- Guides one edge of an OCP NIC 3.0 card as it is pushed by hand from the front of a server into its socket. One is needed on each side of the card.
- Datum: top of the chassis floor, the card's centre line, the server's front face.
- Card: 76 mm wide and 1.57 mm thick, mid-plane 4.5 mm above the floor. Components hang up to 2 mm below it.
- Free length: from 13 to 107 mm behind the front face. Free width: out to 42 mm from the centre line.
- The floor is 1 mm sheet, and its underside slides in a rack tray, so nothing may stand proud there.
- The card must find its way in without being watched.
- Indoor air, up to 55 °C; flame-retardant.
- 4,000 a year, both sides together.

With 4,000 a year a mould pays, above all if left and right are the same piece. I therefore put a funnel at both ends of the groove: over the last 6 mm it opens from 1.8 to 6.8 mm. Turned round, the rail serves the other side.

Sideways the card needs a lead-in too: with a straight back to the groove, a card that comes in more than 0.3 mm off its centre line butts against the blunt end of the wall. The groove's back therefore flares outward by 0.8 mm over the same 6 mm at both ends. That lets the card be 1.1 mm off and leaves about 0.65 mm of wall at the tip.

The material is PC-ABS V0. The groove gives the 1.57 mm card 0.23 mm of play in height and holds about 1.7 mm of its edge, with 0.3 mm free at the side. A wall 1.5 mm thick stands behind it. The groove, funnels and flares lie across the mould's opening, so one slide forms them; the upright faces have 0.6° of draft.

A foot 11 mm wide and 1 mm thick reaches under the card and takes two rivets with flush heads below the floor. Their set ends stand 0.5 mm above the foot, which leaves 2.1 mm for components of 2 mm.

The part in CadQuery (millimetres):

```python
"""NIC rail, as it stands on the left, seen from the front.

Origin: on the floor, at the groove's back, 38.3 from the card's centre line, and at the rail's mid-length, 59 behind the front face.
x points to the card, y to the rear.
"""

import cadquery as cq

T = 1
RIVET_HOLE = 2.6
NIC_RAIL_L = 90
NIC_GROOVE, NIC_FUNNEL, NIC_RAIL_HOLES = (3.6, 5.4), (6, 1.2, 8), [(6.5, -35), (6.5, 35)]  # for a card of 1.57 with 2 below it and 11.5 above
NIC_FLARE = 0.8  # of the groove's back, outward, over the funnel's length
DRAFT = 0.6


def nic_groove():
    (run, low, high), end = NIC_FUNNEL, NIC_RAIL_L / 2
    half = [(end - run, NIC_GROOVE[0]), (end, low), (end, high), (end - run, NIC_GROOVE[1])]
    back = [(2, end), (-NIC_FLARE, end), (0, end - run)]
    groove = cq.Workplane("YZ", origin=(-NIC_FLARE, 0, 0)).polyline(half + [(-y, z) for y, z in half[::-1]]).close().extrude(2 + NIC_FLARE)
    plan = cq.Workplane("XY").polyline(back + [(x, -y) for x, y in back[::-1]]).close().extrude(high + 1)
    return groove.intersect(plan)


rail = cq.Workplane("XY").center(0.25, 0).rect(3.5, NIC_RAIL_L).extrude(8.8, taper=DRAFT)
flange = cq.Workplane("XY").box(11, NIC_RAIL_L, T, centered=(False, True, False))
rivet_holes = cq.Workplane("XY").pushPoints(NIC_RAIL_HOLES).circle(RIVET_HOLE / 2).extrude(T)

result = rail.union(flange).cut(nic_groove()).cut(rivet_holes)
```
